- A soft band inside the rigid heel cup of a child's exoskeleton. The heel of the child's own shoe is pulled back against it at every step.
- Datum: the ankle axis for lengths, the cup's underside for heights.
- Cup: 82 mm wide inside, its rear wall 58 mm behind the ankle, its corners rounded at 40 mm radius, about 47 mm high at the rear.
- One 4 mm rivet passes through each side wall, 12 mm behind the ankle and 22 mm up. Its inner head stands 2.4 mm proud of the lining.
- The shoe's heel is up to 73 mm wide and must still go in from above.
- It rubs with every step, and gets wet when wiped.
- 100 a year.

The lining has to take rubbing in a narrow gap. A 73 mm heel in an 82 mm cup leaves 4.5 mm a side. Nylon webbing 2 mm thick uses 2 mm of that, leaves room for the rivets' heads, stands up to wear and wetting, and needs no forming: it bends round the cup by itself.

The band is 25 mm wide and centred on the rivets' height, so it lies where the back of the shoe bears. It is about 156 mm long, enough to run round the rear and 10 mm past the rivet on each side, which keeps the holes from tearing out.

The two 4.2 mm holes are the only fixing. Cutting the webbing with a laser melts its edges, so neither the ends nor the holes fray.

The part in OpenSCAD (millimetres):

```openscad
// Heel lining. x runs rearward from the band's ends, which lie 2 behind the ankle axis; y is upright, from the rivets' height, 22 above the cup's underside; z runs across the heel, from the band's outer face on one side.

$fn = 360;

WEB_T = 2;
HEEL = 61;
CUP_R = 44;
CUP_WALL = 3;
CUP_RIVET = [12, 22];

width = 25;
root = 2;  // rounds the corners of the band's ends
hole_d = 4.2;
straight = 16;
back = 2;  // straight between the two turns
radius = CUP_R - CUP_WALL - 1 - WEB_T;  // inside the turns
edge = straight - (HEEL - CUP_R + 1 - CUP_RIVET[0]);

outer = radius + WEB_T;
depth = straight + outer;
span = 2 * outer + back;
eps = 0.01;

// The band seen along y, running on past its ends at x = 0.
module band_profile() {
    difference() {
        offset(r = outer) core();
        offset(r = radius) core();
    }
}

// The line of the turns' centres, widened to the straight at the back.
module core() {
    translate([-root, outer])
        square([straight + root, back]);
}

// The band seen along z, with its ends' corners rounded.
module band_outline() {
    offset(r = root) offset(delta = -root)
        translate([0, -width / 2])
            square([depth + 2 * root, width]);
}

// Riveted into the heel cup at both sides.
module heel_lining() {
    difference() {
        intersection() {
            rotate([90, 0, 0])
                linear_extrude(width + 2, center = true)
                    band_profile();
            translate([0, 0, -1])
                linear_extrude(span + 2)
                    band_outline();
        }
        translate([edge, 0, -eps])
            cylinder(d = hole_d, h = span + 2 * eps);
    }
}

heel_lining();
```
